The ceramic column of a 12 kV surge arrester is pushed apart by springs inside it. This part ties its two ends together and is the arrester's backbone. Heights are from the foot, and the 153 mm long core is the same from either end.

- Electrode at each end: neck 33 mm across to 12 mm, knurled from 7; groove 27 mm across from 12 to 19, with 2 mm root radii; flange 42 mm across to 25.
- Between them: a plastic sleeve, 42.4 mm outside, from 22 to 131. The column inside must stay free to slide.
- Room: 48 mm across, from 5 to 148 mm high. Rubber is moulded over it.
- Loads: up to 7.7 kN of steady pull, 300 N sideways at the top and 15 N m of twist.
- It insulates between the ends.
- If a block fails, a 20 kA arc burns inside. Gas must escape anywhere along the column, and the fragments must stay in.
- 20,000 a year.

Strength, insulation and open vents together point to a lattice of glass tape in epoxy, wound straight onto the core and cured there. It needs no fasteners, since hoop turns pull the tape into both grooves and it locks behind the flanges. It starts 7 mm from each end, so it also covers the knurls that pass on the twist.

Six tapes run each way, 10 mm wide and at 30 degrees to the axis, close enough to the pull to carry it well. Between them stay 30 staggered windows of 11.9 x 20.5 mm, a quarter of the column's side.

The outside is 47 mm across, which makes the wall 2.3 mm. At a row of windows 159 mm² remain. The springs and the side pull together put about 68 MPa on it along the axis, or some 90 MPa along the tapes. The outer ends are rounded to 6.5 mm, which leaves no sharp corner under the rubber.

The part in build123d (millimetres):

```python
"""Wrap. Hoop turns pull the tapes into the grooves and fill them. The lattice is as thick as its crossings all over"""

from math import cos, pi, radians, tan
from build123d import *

HEIGHT = 153
COLUMN_D = 42
CHAMFER = 0.5
NECK_D = 33
ELECTRODE_H, FLANGE_H = 25, 6
GROOVE_D, GROOVE_W, GROOVE_R, EDGE_R = 27, 7, 2, 1
GROOVE_Z = ELECTRODE_H - FLANGE_H - GROOVE_W
KNURL_Z = 7  # a straight knurl runs from here to the groove
SLEEVE_T, SLEEVE_Z = 0.2, ELECTRODE_H - FLANGE_H / 2
SLEEVE_D = COLUMN_D + 2 * SLEEVE_T
WRAP_D, WRAP_Z, WRAP_END_R = 47, KNURL_Z, 6.5
TAPES, TAPE_W, TAPE_ANGLE, WINDOW_ROWS, WINDOW_ANGLE = 6, 10, 30, 5, 10
TAPE_PITCH = pi * (WRAP_D + SLEEVE_D) / 2 / TAPES
WINDOW_W = TAPE_PITCH - TAPE_W / cos(radians(TAPE_ANGLE))
WINDOW_H, ROW_PITCH = (across / tan(radians(TAPE_ANGLE)) for across in (WINDOW_W, TAPE_PITCH / 2))
TURNED_OVER = Rot(X=180)
LOWER_END, UPPER_END = Location(), Pos(Z=HEIGHT) * TURNED_OVER


def corners(sketch, radius):
    """The corners of a half section that lie at this radius, from the bottom up."""
    return sketch.vertices().filter_by(lambda v: abs(v.X - radius) < 0.01).sort_by(Axis.Y)


def electrode_body():
    """Neck, groove and flange: the wrap pulls on the flange, and takes bolt torque from a knurl on the neck."""
    with BuildPart() as body:
        with BuildSketch(Plane.XZ) as half:
            Rectangle(NECK_D / 2, GROOVE_Z, align=Align.MIN)
            Rectangle(GROOVE_D / 2, ELECTRODE_H, align=Align.MIN)
            with Locations((0, ELECTRODE_H - FLANGE_H)):
                Rectangle(COLUMN_D / 2, FLANGE_H, align=Align.MIN)
            fillet(corners(half, GROOVE_D / 2), GROOVE_R)
            fillet([corners(half, NECK_D / 2)[-1], corners(half, COLUMN_D / 2)[0]], EDGE_R)
            chamfer([corners(half, NECK_D / 2)[0], corners(half, COLUMN_D / 2)[-1]], CHAMFER)
        revolve(axis=Axis.Z)
    return body.part


def column_body():
    """The outside of the electrodes and the sleeve, on which the tape is wound."""
    with BuildPart() as column:
        with Locations(LOWER_END, UPPER_END):
            add(electrode_body())
        with Locations((0, 0, HEIGHT / 2)):
            Cylinder(SLEEVE_D / 2, HEIGHT - 2 * SLEEVE_Z)
    return column.part


with BuildPart() as wrap:
    with Locations((0, 0, HEIGHT / 2)):
        Cylinder(WRAP_D / 2, HEIGHT - 2 * WRAP_Z)
    fillet(wrap.edges().filter_by(GeomType.CIRCLE), WRAP_END_R)
    add(column_body(), mode=Mode.SUBTRACT)
    for row in range(WINDOW_ROWS):
        for i in range(TAPES // 2):
            with BuildSketch(Plane.XZ.rotated((0, 0, WINDOW_ANGLE + (i + row / 2) * 360 / TAPES))):
                with Locations((0, HEIGHT / 2 + (row - WINDOW_ROWS // 2) * ROW_PITCH)):
                    Polygon((WINDOW_W / 2, 0), (0, WINDOW_H / 2), (-WINDOW_W / 2, 0), (0, -WINDOW_H / 2), align=None)
            extrude(amount=WRAP_D, both=True, mode=Mode.SUBTRACT)

result = wrap.part
```
